On the right flank of a driverless sweeper, a small pod holds a distance sensor that looks straight out sideways. It sits on the flat, upright outer face of a hollow plastic handle leg with a 3.5 mm wall, which has a 10 mm hole on the sensor's axis for its lead. Two M3 inserts sit flush in that face for the pod's screws: one 40 mm ahead of the hole and 22 mm above it, the other 17 mm behind it and 37 mm below. The sensor has an M10 barrel 9 mm long behind a 13 mm head, and a nut 14 mm across and 4 mm thick. The barrel must not enter the handle. The pod lies at shoulder-bag height beside an aisle, so it should stand out little and have no edges that catch. One per machine is needed, 300 a year.

A sloping, hollow shape of this size would need its own mould, and 300 a year hardly pays for one. I print it in PA12 powder, which needs no tool or supports and is tough enough for knocks; dyeing gives the dark colour.

The pod is a 2.5 mm plate with a hump 13 mm high. The hump's top is 2.5 mm thick with a 10.3 mm hole for the barrel. Below it are 10.5 mm of room: the barrel ends 4 mm short of the handle, and the nut has 5 mm of room around it. The hump's sides slope inward, so things slide off, and their wall is a little over 2 mm.

The plate reaches past the hump at two opposite ends, where 3.4 mm holes take M3 screws into the handle. All outline corners are rounded. So are the edges round the outer faces of plate and hump, which would catch a strap if they were sharp: the plate's has a radius of 2 mm and the hump's one of 1 mm.

The model, in CadQuery:

```python
"""Pod right, in the machine's frame: X points to its left, Y to its rear and Z up from the floor.

The handle's outer face lies at X = -286, and the pod stands out from it toward -X.
"""

import cadquery as cq

Z = cq.Vector(0, 0, 1)
CLEAR = {3: 3.4, 4: 4.5, 5: 5.5, 6: 6.6, 8: 9}  # clearance holes

POD_AT = cq.Plane.named("YZ", origin=(286, 0, 0))
POD = [(714, 787), (795, 692), (814, 761), (770, 808)]
POD_HUMP = [(744, 768), (774, 738), (798, 752), (792, 774), (762, 780)]
POD_CORNER = 3
POD_T, POD_HIGH = 2.5, 13
POD_ROUND, HUMP_ROUND = 2, 1  # the edges round the outer faces, so that no strap catches
POD_SCREWS = [(733, 783), (790, 724)]
POD_EYE = (773, 761)


def grown(corners, by):
    """A rounded outline, moved out by a distance; its radii grow with it."""
    points = [cq.Vector(*c) for c in corners]
    out = []
    for k, c in enumerate(points):
        a = (c - points[k - 1]).normalized()
        b = (points[(k + 1) % len(points)] - c).normalized()
        p = c + (a + b).cross(Z) * (by / (1 + a.dot(b)))
        out.append((p.x, p.y))
    return cq.Sketch().polygon([*out, out[0]]).vertices().fillet(max(POD_CORNER + by, 0.5))


def tapered(corners, low, high):
    """A solid between two outlines over the handle's face, each given as (height, growth)."""
    sections = [grown(corners, by).moved(cq.Location(cq.Vector(0, 0, h))) for h, by in (low, high)]
    return cq.Workplane(POD_AT).placeSketch(*sections).loft(ruled=True)


def pod_form():
    plate = tapered(POD, (0, 0), (POD_T, -0.5)).faces(">X").edges().fillet(POD_ROUND)
    hump = tapered(POD_HUMP, (POD_T, 1.5), (POD_HIGH, -2))
    return plate.union(hump).faces(">X").edges().fillet(HUMP_ROUND)


def make_pod_left():
    hollow = tapered(POD_HUMP, (0, 0), (POD_HIGH - POD_T, -3.5))
    screws = cq.Workplane(POD_AT).pushPoints(POD_SCREWS).circle(CLEAR[3] / 2).extrude(POD_T)
    eye = (
        cq.Workplane(POD_AT)
        .workplane(offset=POD_HIGH - POD_T)
        .moveTo(*POD_EYE)
        .circle(10.3 / 2)
        .extrude(POD_T)
    )
    return pod_form().cut(hollow).cut(screws).cut(eye)


part = make_pod_left()

result = part.mirror("YZ")
```
